Design the top of a drone's lift-out battery pack, which holds 13 lithium cells. Distances run from the pack's front end, along its centreline.

- The case's mouth is 196 x 112 mm outside, with 7 mm corners and 2 mm walls. Its inner edge has a step 1 mm wide and 2 mm deep.
- A carrying handle stands at 50 and 146 mm. It is pulled with up to 160 N.
- A protection module, 76 x 100 mm, hangs inside, centred at 98 mm. Its holes are 33 mm fore and aft of that and 45 mm to each side, and its plate's upper face is 12.5 mm above the mouth. Its switches, 56 x 96 mm, rise 6.5 mm above that plate.
- The cells stand 4 mm above the mouth. Foam pads 8 mm thick lie on them, 32 mm to each side of both handle feet, and the lid must press these by 1.5 mm.
- A pressure vent, 19 mm across, sits at 18 mm and a 12 mm push button at 178 mm.
- A sprung bolt behind the pack holds it down. It needs a ledge with its top 3 mm above the mouth and its end 7 mm behind the pack.
- Rain; flame-retardant material required.
- 8,000 a year.

The pack hangs from this lid, so the handle's pull must reach the case walls without bowing the top. I mould it in flame-retardant PC-ABS, 22 mm high with 2 mm walls, and weld it to the case. A tongue 2 mm deep fits the case's step and locates the joint.

A pair of 1.4 mm ribs runs across the lid at each handle foot, right out to the side walls. Each pair carries 80 N over 112 mm, or 2.2 N m. Counting 26 mm of the lid's skin less the screw hole, the modulus at the ribs' lower edge is about 83 mm³, so they see 27 MPa. The ribs lie just outside the module's ends, so they can be deep. They end 10.5 mm above the mouth, where they press the cells' pads by 1.5 mm.

Four bosses reach down to the module. The ledge at the rear is 36 mm wide and 3 mm thick. Holes of 10, 12.2 and 4 mm serve vent, button and handle. The two handle holes open over live cells, and a dry handle foot wouldn't keep rain out of them, so I bed each foot in neutral-cure silicone, all round its hole, before its screw is driven. The sides lean 1.5 degrees, and the top edge is rounded to 3.5 mm.

The model, in build123d:

```python
"""Battery lid. x runs to the rear; the pack's front end is at x = -78 and the case's mouth at z = 152."""

import math
from build123d import *

DRAFT = 1
BAY_U = (-78, 118)
BAY_HALF = 56
BAY_TOP = 152
PILOT = 2.3
LID_TOP, CASE_WALL, LEDGE = 174, 2, (7, 36, 3)
TONGUE = 2
VENT_U = -60
VENT_D = 10
MANAGER_SIZE, MANAGER_W = (76, 100, 2), 162.5
BUTTON_U = 100
HANDLE_U = 20
HANDLE_SPAN = 96
MANAGER_SCREWS = [(HANDLE_U + u, y) for u in (-33, 33) for y in (-45, 45)]
UP = (0, 0, 1)
DOWN = (0, 0, -1)


def lean(length, angle):
    return length * math.tan(math.radians(angle))


def peg(foot, way, d, length, draft=0.0):
    """A boss or core pin, d across at its foot, which narrows by the draft."""
    plane = Plane(foot, z_dir=way)
    return Solid.make_cone(d / 2, d / 2 - lean(length, draft), length, plane) if draft else Solid.make_cylinder(d / 2, length, plane)


def corners(xs, ys):
    return [(xs[0], ys[0]), (xs[1], ys[0]), (xs[1], ys[1]), (xs[0], ys[1])]


def outline(points, radius=0, inset=0.0):
    """A polygon, set in by inset, with one radius for all corners or one for each."""
    radii = radius if isinstance(radius, (list, tuple)) else [radius] * len(points)
    with BuildSketch() as sketch:
        Polygon(*points[::1 if sum(a[0] * b[1] - a[1] * b[0] for a, b in zip(points, [*points[1:], points[0]])) > 0 else -1], align=None)
        if inset:
            offset(amount=-inset, kind=Kind.INTERSECTION)
        for point, r in zip(points, radii):
            if r and r > inset:
                fillet(sketch.vertices().sort_by_distance((*point, 0))[0], r - inset)
    return sketch.sketch


def pad(plane, sketch, height, angle=0.0):
    """A sketch raised from a plane; it narrows by the draft angle."""
    with BuildPart() as part:
        extrude(plane * sketch, height, dir=plane.z_dir)
        if angle:
            draft(part.faces().filter_by(lambda f: abs(f.normal_at().dot(plane.z_dir)) < 0.5), plane, angle)
    return part.part


def bay_plan(inset):
    return outline(corners(BAY_U, (-BAY_HALF, BAY_HALF)), 7, inset)


def lid_body(inset=0.0):
    with BuildPart() as lid:
        add(pad(Plane.XY.offset(BAY_TOP), bay_plan(inset), LID_TOP - BAY_TOP - inset, 1.5))
        fillet(lid.faces().sort_by(Axis.Z)[-1].edges(), 3.5 - inset)
    return lid.part


HANDLE_FEET = [(HANDLE_U + side * HANDLE_SPAN / 2, 0) for side in (-1, 1)]

with BuildPart() as lid:
    add(lid_body())
    add(pad(Plane.XY.offset(BAY_TOP), outline(corners((BAY_U[1] - 1, BAY_U[1] + LEDGE[0]), (-LEDGE[1] / 2, LEDGE[1] / 2)), (0, 3, 3, 0)), LEDGE[2], 10))  # ledge for the latch
    add(lid_body(CASE_WALL), mode=Mode.SUBTRACT)
    with BuildSketch(Plane.XY.offset(BAY_TOP)):
        add(bay_plan(CASE_WALL / 2 + 0.05))
        add(bay_plan(CASE_WALL), mode=Mode.SUBTRACT)
    extrude(amount=-TONGUE)
    for u in [foot + beside for foot, _ in HANDLE_FEET for beside in (-6, 6)]:  # ribs take the handle's pull to the walls
        add(pad(Plane((u, 0, LID_TOP - 1), (1, 0, 0), DOWN), outline(corners((-0.7, 0.7), (-BAY_HALF, BAY_HALF))), 10.5, 0.6) & lid_body(CASE_WALL / 2))
    for p in MANAGER_SCREWS:
        foot = (*p, MANAGER_W + MANAGER_SIZE[2])
        add(peg(foot, UP, 5.8, LID_TOP - 1 - foot[2], -DRAFT))
        add(peg(foot, UP, PILOT, LID_TOP - CASE_WALL - foot[2], 0.5), mode=Mode.SUBTRACT)
    with BuildSketch(Plane.XY.offset(LID_TOP)):
        with Locations((VENT_U, 0)):
            Circle(VENT_D / 2)
        with Locations((BUTTON_U, 0)):
            Circle(6.1)
        with Locations(*HANDLE_FEET):  # the handle's feet are bedded in silicone round these
            Circle(2)
    extrude(amount=-CASE_WALL, mode=Mode.SUBTRACT)

result = lid.part
```
